Design the minus contact at the end of a row of AA cells in a toy, carrying up to 0.5 A to a soldered lead; one per toy, 100,000 a year. It hangs on a 1.3 mm plastic wall, which thickens on its far side from 2.6 mm below the top, and drops in from above through a gap 9.6 mm long and 2.8 mm wide beside that wall; the cells go in from below. Measured from the top edge of the wall's inner face, the cell's axis lies 8.8 mm down, its flat end stands 2.15 to 3.15 mm away as cells vary from 50.5 to 49.5 mm, the bay ends 16.3 mm down, and a rib 1.1 mm above, 2.8 mm to one side of the cell's axis, stops the contact from lifting.

Contact force has to survive a 1 mm spread in cell length, which asks for a long, soft spring in a shallow space. I stamp it from 0.2 mm phosphor bronze, fold it on a multi-slide and plate it with nickel.

A hook with a 0.7 mm inside radius goes over the wall and 2.4 mm down its far side. The strip then runs down the inner face almost to the bay's floor and folds back up as a leaf 8 mm wide and 7.6 mm long, whose knee meets the cell near its axis. It starts from the bottom because the cells come in from there: they ride up its slope and can't catch its end. Free, it stands 12 degrees further out, 3.9 mm from the wall, so it is squeezed through the 2.8 mm gap; I estimate 1.1 to 2.4 N over the range of cells, to be tested.

Beside the hook a 3.1 mm tag stands 4.8 mm above the wall, with a 1 mm hole for the lead.

The part in CadQuery (millimetres):

```python
"""Cell terminal."""

from math import asin, cos, degrees, radians, sin, tan
import cadquery as cq

DRAFT = 0.5
SLOPE = tan(radians(DRAFT))
TYRE_R = 21
AXLE_Z = TYRE_R
CELL_L = 50.3
CELL_PITCH = 14.6
BAY_HALF = (2 * CELL_PITCH, 26.5)
BAY_WALL = 1.3
BAY_TOP = AXLE_Z + 7.5
ROOF = BAY_TOP + BAY_WALL
STRIP = 0.2
CLIP_R = 0.7
CLIP_LEG = 2.4
CLIP_BACK = 15.2
CLIP_NECK = 1  # the fold and the solder tag part this far below the wall's top
LINK_WEB = 4
LEAF_W = 8
LEAF_L = 7.6
LEAF_TIP = 1.6
LEAF_RADII = (0.4, 1)  # at the foot and at the knee
CLIP_Y = BAY_HALF[1] - (ROOF - AXLE_Z) * SLOPE
PLUS_Y = CLIP_Y - STRIP  # face of the plus contact at the cell's other end
LEAF_ROOM = CLIP_Y + PLUS_Y - CELL_L - 2 * (LEAF_RADII[0] + STRIP)  # from the leaf's foot to the cell: 0.95 are left at 50.5
LEAF_ANGLES = (round(180 - degrees(asin(LEAF_ROOM / LEAF_L)), 1), 25)
TAG = (3.1, 4.8)  # solder tag: width, height over the wall
TAG_HOLE = (1, 3.2)  # diameter, height
TAG_X = (TAG[0] - LEAF_W) / 2


def contact_fold(x0, x1):
    outer = CLIP_R + STRIP
    return (
        cq.Workplane("YZ", origin=(x0, 0, 0))
        .moveTo(STRIP, -CLIP_NECK)
        .lineTo(STRIP, 0)
        .threePointArc((-CLIP_R, outer), (-CLIP_R - outer, 0))
        .lineTo(-CLIP_R - outer, -CLIP_LEG)
        .lineTo(-2 * CLIP_R, -CLIP_LEG)
        .lineTo(-2 * CLIP_R, 0)
        .threePointArc((-CLIP_R, CLIP_R), (0, 0))
        .lineTo(0, -CLIP_NECK)
        .close()
        .extrude(x1 - x0)
    )


def bend_point(centre, radius, angle, along=0):
    """Point on a bend after turning by angle from straight down, then along the tangent."""
    a = radians(angle)
    return (
        centre[0] - radius * cos(a) + along * sin(a),
        centre[1] - radius * sin(a) - along * cos(a),
    )


def contact_leaf():
    r_foot, r_knee = LEAF_RADII
    a_foot = LEAF_ANGLES[0]
    a_tip = sum(LEAF_ANGLES)
    a_knee = (a_foot + a_tip) / 2
    foot = (STRIP + r_foot, -CLIP_BACK)
    knee = bend_point(foot, r_foot - r_knee, a_foot, LEAF_L)
    return (
        cq.Workplane("YZ", origin=(-LEAF_W / 2, 0, 0))
        .moveTo(0, -CLIP_NECK)
        .lineTo(0, -CLIP_BACK)
        .threePointArc(
            bend_point(foot, r_foot + STRIP, a_foot / 2),
            bend_point(foot, r_foot + STRIP, a_foot),
        )
        .lineTo(*bend_point(knee, r_knee + STRIP, a_foot))
        .threePointArc(
            bend_point(knee, r_knee + STRIP, a_knee),
            bend_point(knee, r_knee + STRIP, a_tip),
        )
        .lineTo(*bend_point(knee, r_knee + STRIP, a_tip, LEAF_TIP))
        .lineTo(*bend_point(knee, r_knee, a_tip, LEAF_TIP))
        .lineTo(*bend_point(knee, r_knee, a_tip))
        .threePointArc(
            bend_point(knee, r_knee, a_knee),
            bend_point(knee, r_knee, a_foot),
        )
        .lineTo(*bend_point(foot, r_foot, a_foot))
        .threePointArc(
            bend_point(foot, r_foot, a_foot / 2),
            (STRIP, -CLIP_BACK),
        )
        .lineTo(STRIP, -CLIP_NECK)
        .close()
        .extrude(LEAF_W)
    )


finger = contact_leaf()

tag = (
    cq.Workplane("XZ", origin=(TAG_X, 0, (TAG[1] - LINK_WEB) / 2))
    .rect(TAG[0], TAG[1] + LINK_WEB)
    .extrude(-STRIP)
    .edges("|Y")
    .fillet(0.2)
)
tag_hole = (
    cq.Workplane("XZ", origin=(TAG_X, 0, TAG_HOLE[1]))
    .circle(TAG_HOLE[0] / 2)
    .extrude(-STRIP)
)

result = finger.union(contact_fold(0, LEAF_W / 2)).union(tag.cut(tag_hole))
```
